This housing holds the drive under a cryopump's cylinder and keeps in dry helium at up to 24 bar; 400 are needed a year. Measured from the cylinder axis and the pump base's underside (z = 0, motor towards +x), it centres in a 72 mm register with a 77.5 mm face O-ring seat, under six M5 threads at (-45, ±11), (-4, ±44.5) and (49, ±50.5) that are reached from below. It carries an 8 mm rod in two 12 mm bushes on the axis, 14 mm valve bodies with O-rings at (15.5, 14) and (21, -14), a supply pipe at (66, 14, -13.5), a 34 mm sight opening towards -x, and at x = 50 a motor plate with a 74 mm spigot and four M5 screws on a 52 mm radius round the shaft axis at z = -79, about which a yoke 53 wide and 44 high strokes 25 mm. The supply pipe's flange has two M4 screws, at (66, 5.5, -5) and (66, 22.5, -22). A 24 bar relief valve, M10x1, sits on the supply gallery at (32, 57, -13.5), and a 6 mm check valve at (28, 14) lets gas trapped in the cylinder out to it. Three M4 screws at (-16, 0) and (0, ±19) hold a gland plate over the rod seal and valves, an M15x1 plug with a 15 x 2 O-ring shuts the rod line at z = -156, and the sight glass has a 38 x 2 O-ring and a ring with four M4 screws on a 26.5 mm radius.

The housing must hold helium and keep rod, valves and shaft in line. I mill it from 6061-T6 block: a casting could be porous, and 400 a year hardly pays for its pattern.

The yoke sweeps 44 + 25 = 69 mm, so the crank room is a round-ended slot 72 high and 62 wide, cut from the motor side. Its thinnest side wall is 7 mm. The pressure across the room's width pulls it with 2.4 × 62 / (2 × 7) = 11 MPa. Bending adds at most what a flat strip 72 mm high, held at both ends, would see: 2.4 × 72² / (2 × 7²) = 127 MPa. Together that is 138 MPa, and 6061-T6 yields at about 240 MPa.

Pressure inside the 77.5 mm O-ring seat pushes the head down with 11.3 kN, or 1.9 kN a screw. The deck is 17 mm thick under the screw heads and widens to ±57 mm round the rear pair. The lower bush sits in the room's 14 mm floor and reaches into a 25 mm boss below it.

Where the supply gallery breaks into the inlet valve's bore, the bore opens to 15 mm with 20 degree flanks, so that the O-ring passes the hole without being cut. The outside is painted, with the seats masked.

The model, in FreeCAD:

```python
"""Crankcase. Its outside edges are broken by 0.3 mm on the mill.

Here z = 0 lies 164 mm (BASE_Z) below the pump base's underside; x and y are the brief's.
"""

import FreeCAD as App
import Part
from FreeCAD import Vector
from math import cos, radians, sin, tan


def lead_in(d, z, over):
    """The cone that takes an O-ring down into a bore d, from a mouth at z that is wider by over."""
    return [(d, z - over / 2 / tan(radians(LEAD_ANGLE))), (d + over, z)]


def undercut(d, middle):
    """A recess in a bore d, with a lead-in at either end."""
    flank = lead_in(d, middle - UNDERCUT_W / 2, UNDERCUT)
    return flank + [(size, 2 * middle - z) for size, z in reversed(flank)]


def around(r, count, start=0, at=(0, 0)):
    angles = [radians(start + 360 * k / count) for k in range(count)]
    return [(at[0] + r * cos(a), at[1] + r * sin(a)) for a in angles]


def mirrored(half):
    return half + [(u, -v, *r) for u, v, *r in reversed(half)]


CLEAR = {3: 3.4, 4: 4.5, 5: 5.5}
CORD, SEAT_DEPTH, SEAT_OVER = 2, 1.5, 5.5  # a face O-ring lies round a spigot in a counterbore
GROOVE_W, LEAD_IN = 2.7, 0.8
LEAD_ANGLE = 20  # lead-ins for the valves' O-rings, ISO 3601-2, their edges blended
BASE_Z = 164
REGISTER_D = 72
HEAD_SCREWS = mirrored([(-45, 11), (-4, 44.5), (49, 50.5)])  # class 10.9, centred on the cylinder, each open to a key from below
SHAFT_Z, CASE_Z, BROW_Z, DECK_Z, TOP_Z = 85, 35, 121, 137, BASE_Z + 3
FRONT_X, BROW_X, WAIST_X, BACK_X = -25, -39, 6, 66
REAR_X = 50  # the joint with the motor plate
FRONT_Y, REAR_Y, DECK_Y = 38, 45, 51
EAR_Y = 57  # the deck widens round the rear head screws
CHEEK_CORNER = 4.5  # the cutter's radius under the deck
DECK = mirrored([(-DECK_Y, 26), (-26, DECK_Y), (12, DECK_Y, 11), (18, EAR_Y), (54, EAR_Y), (BACK_X, REAR_Y)])
BOSS_D = 25
BOSS_Z = 8
PLUG_D = 15
PLUG_DEPTH = 21
ROOM_W, ROOM_H, ROOM_X, MOUTH_D, MOUTH_DEPTH = 62, 72, -8, 74, 8
BUSH_D = 12
GLAND_D = 14
GLAND_DEPTH = 6
GLAND_SCREWS = [(-16, 0), (0, 19), (0, -19)]
HEAD_SEAT_Z, HEAD_BORE = 147, 9.5
VALVE_Y, SUPPLY_Z, LINE_HOLE, LINE_DEPTH, GALLERY_D = 14, 150.5, 10, 5, 6
CHECK_AT, CHECK_D, CHECK_L, CHECK_PORT = (28, 14), 6, 9, 3
SAFETY_AT, SAFETY_L = (32, SUPPLY_Z), 12
TAPPED = {4: 13, 5: 14}
WINDOW_D = 34
GLASS_SEAL = 38
RING_SCREW_R = 26.5
RING_SCREWS = around(RING_SCREW_R, 4, 45)
PLATE_SCREWS = around(52, 4, 45)
LINE_SCREW_R = 12
SUPPLY_TURN = 135
SUPPLY_SCREWS = around(LINE_SCREW_R, 2, SUPPLY_TURN, (VALVE_Y, SUPPLY_Z))
CAM_X = 13
CAM_W = 5
SHIM_T = 0.5
CAMS = [CAM_X, CAM_X + CAM_W + SHIM_T]
VALVES = [(CAMS[0] + CAM_W / 2, VALVE_Y), (CAMS[1] + CAM_W / 2, -VALVE_Y)]  # inlet, exhaust
VALVE_D = 14
COLLAR_D = 17
COLLAR_T = 2
UNDERCUT_W = 7
UNDERCUT = 1
SUPPLY_UNDERCUT = undercut(VALVE_D, SUPPLY_Z)
VALVE_MOUTH, CHECK_MOUTH = lead_in(VALVE_D, TOP_Z - COLLAR_T, UNDERCUT), lead_in(CHECK_D, TOP_Z, 0.6)

XY = App.Rotation()
XZ = App.Rotation(Vector(1, 0, 0), 90)  # u along x, v along z, height along -y
YZ = App.Rotation(Vector(1, 1, 1), 120)  # u along y, v along z, height along x


def turned(outside):
    """A solid of revolution round z, from its outline [(diameter, z), ...]."""
    line = outside + [(0, outside[-1][1]), (0, outside[0][1]), outside[0]]
    face = Part.Face(Part.makePolygon([Vector(d / 2, 0, z) for d, z in line]))
    return face.revolve(Vector(0, 0, 0), Vector(0, 0, 1), 360)


def outline(corners):
    """A face through corners (u, v) or (u, v, radius)."""
    points = [Vector(c[0], c[1], 0) for c in corners]
    arcs, ends = [], []  # ends: where each corner is entered and left
    for k, (u, v, *r) in enumerate(corners):
        here = points[k]
        if not r:
            ends += [here, here]
            continue
        back = (points[k - 1] - here).normalize()
        ahead = (points[(k + 1) % len(points)] - here).normalize()
        half = back.getAngle(ahead) / 2
        enter, leave = here + back * (r[0] / tan(half)), here + ahead * (r[0] / tan(half))
        middle = here + (back + ahead).normalize() * (r[0] / sin(half) - r[0])
        arcs.append(Part.Arc(enter, middle, leave).toShape())
        ends += [enter, leave]
    lines = [Part.makeLine(ends[i - 1], ends[i]) for i in range(0, len(ends), 2)]
    return Part.Face(Part.Wire(Part.sortEdges(lines + arcs)[0]))


def drill(part, spots, d, start, end, plane=XY):
    """Holes at the spots of a plane, between two heights over it."""
    holes = []
    for u, v in spots:
        hole = Part.makeCylinder(d / 2, abs(end - start))
        hole.Placement = App.Placement(plane.multVec(Vector(u, v, min(start, end))), plane)
        holes.append(hole)
    return part.cut(holes)


CENTRE = [(0, 0)]

shaft, supply = [(0, SHAFT_Z)], [(VALVE_Y, SUPPLY_Z)]
part = outline(DECK).translated(Vector(0, 0, DECK_Z)).extrude(Vector(0, 0, BASE_Z - DECK_Z))
for x, z in ((FRONT_X, CASE_Z), (BROW_X, BROW_Z)):
    part = part.fuse(Part.makeBox(REAR_X - x, 2 * REAR_Y, DECK_Z - z, Vector(x, -REAR_Y, z)))
part = part.removeSplitter()
cheek = outline([(-DECK_Y, 0), (WAIST_X, 0), (WAIST_X, DECK_Z, CHEEK_CORNER), (-DECK_Y, DECK_Z)])
cheek.Placement = App.Placement(Vector(0, REAR_Y, 0), XZ)
cheek = cheek.extrude(Vector(0, FRONT_Y - REAR_Y, 0))
part = part.cut([cheek, cheek.mirror(Vector(0, 0, 0), Vector(0, 1, 0))])
part = part.fuse(Part.makeCylinder(BOSS_D / 2, CASE_Z - BOSS_Z, Vector(0, 0, BOSS_Z)))
part = part.fuse(Part.makeCylinder((REGISTER_D - 0.05) / 2, TOP_Z - BASE_Z, Vector(0, 0, BASE_Z)))
part = part.removeSplitter()

# Crank room, open to the motor and to the sight glass
r = ROOM_W / 2
low, high = SHAFT_Z - ROOM_H / 2 + r, SHAFT_Z + ROOM_H / 2 - r
room = Part.Wire([
    Part.Arc(Vector(ROOM_X, r, high), Vector(ROOM_X, 0, high + r), Vector(ROOM_X, -r, high)).toShape(),
    Part.makeLine(Vector(ROOM_X, -r, high), Vector(ROOM_X, -r, low)),
    Part.Arc(Vector(ROOM_X, -r, low), Vector(ROOM_X, 0, low - r), Vector(ROOM_X, r, low)).toShape(),
    Part.makeLine(Vector(ROOM_X, r, low), Vector(ROOM_X, r, high)),
])
part = part.cut(Part.Face(room).extrude(Vector(REAR_X - ROOM_X, 0, 0)))
mouth = turned([(MOUTH_D, REAR_X - MOUTH_DEPTH), (MOUTH_D, REAR_X - LEAD_IN), (MOUTH_D + 2 * LEAD_IN, REAR_X)])
mouth.Placement = App.Placement(Vector(0, 0, SHAFT_Z), YZ)
part = part.cut(mouth)
part = drill(part, [(y, SHAFT_Z + z) for y, z in PLATE_SCREWS], 5, REAR_X - TAPPED[5], REAR_X, YZ)
part = drill(part, shaft, WINDOW_D, FRONT_X, ROOM_X, YZ)
part = drill(part, [(y, SHAFT_Z + z) for y, z in RING_SCREWS], 4, FRONT_X, FRONT_X + TAPPED[4], YZ)
groove_at = Vector(FRONT_X, 0, SHAFT_Z)
groove = Part.makeCylinder((GLASS_SEAL + CORD + GROOVE_W) / 2, SEAT_DEPTH, groove_at, Vector(1, 0, 0))
groove = groove.cut(Part.makeCylinder((GLASS_SEAL + CORD - GROOVE_W) / 2, SEAT_DEPTH, groove_at, Vector(1, 0, 0)))
part = part.cut(groove)

# Rod line
part = drill(part, CENTRE, BUSH_D, BOSS_Z, TOP_Z)
part = drill(part, CENTRE, GLAND_D, TOP_Z - GLAND_DEPTH, TOP_Z)
part = drill(part, CENTRE, PLUG_D, BOSS_Z, BOSS_Z + PLUG_DEPTH)
part = drill(part, CENTRE, PLUG_D + SEAT_OVER, BOSS_Z, BOSS_Z + SEAT_DEPTH)

# Deck
part = drill(part, VALVES, VALVE_D, SHAFT_Z, TOP_Z)
part = drill(part, VALVES, COLLAR_D, TOP_Z - COLLAR_T, TOP_Z)
for spots, recess in ((VALVES, VALVE_MOUTH), (VALVES[:1], SUPPLY_UNDERCUT), ([CHECK_AT], CHECK_MOUTH)):
    part = part.cut([turned(recess).translated(Vector(x, y, 0)) for x, y in spots])
part = drill(part, GLAND_SCREWS, 4, TOP_Z - TAPPED[4], TOP_Z)
part = drill(part, HEAD_SCREWS, CLEAR[5], DECK_Z, BASE_Z)
part = drill(part, HEAD_SCREWS, HEAD_BORE, DECK_Z, HEAD_SEAT_Z)

# Supply gallery, check valve and relief port
part = drill(part, supply, GALLERY_D, VALVES[0][0], BACK_X, YZ)
part = drill(part, supply, LINE_HOLE, BACK_X - LINE_DEPTH, BACK_X, YZ)
part = drill(part, supply, LINE_HOLE + SEAT_OVER, BACK_X - SEAT_DEPTH, BACK_X, YZ)
part = drill(part, SUPPLY_SCREWS, 4, BACK_X - TAPPED[4], BACK_X, YZ)
part = drill(part, [CHECK_AT], CHECK_D, TOP_Z - CHECK_L, TOP_Z)
part = drill(part, [CHECK_AT], CHECK_PORT, SUPPLY_Z, TOP_Z)
for d, depth in ((GALLERY_D, EAR_Y - VALVE_Y), (LINE_HOLE, SAFETY_L + 3), (LINE_HOLE + SEAT_OVER, SEAT_DEPTH)):
    part = drill(part, [SAFETY_AT], d, -EAR_Y, depth - EAR_Y, XZ)

result = part
Part.show(result)
```
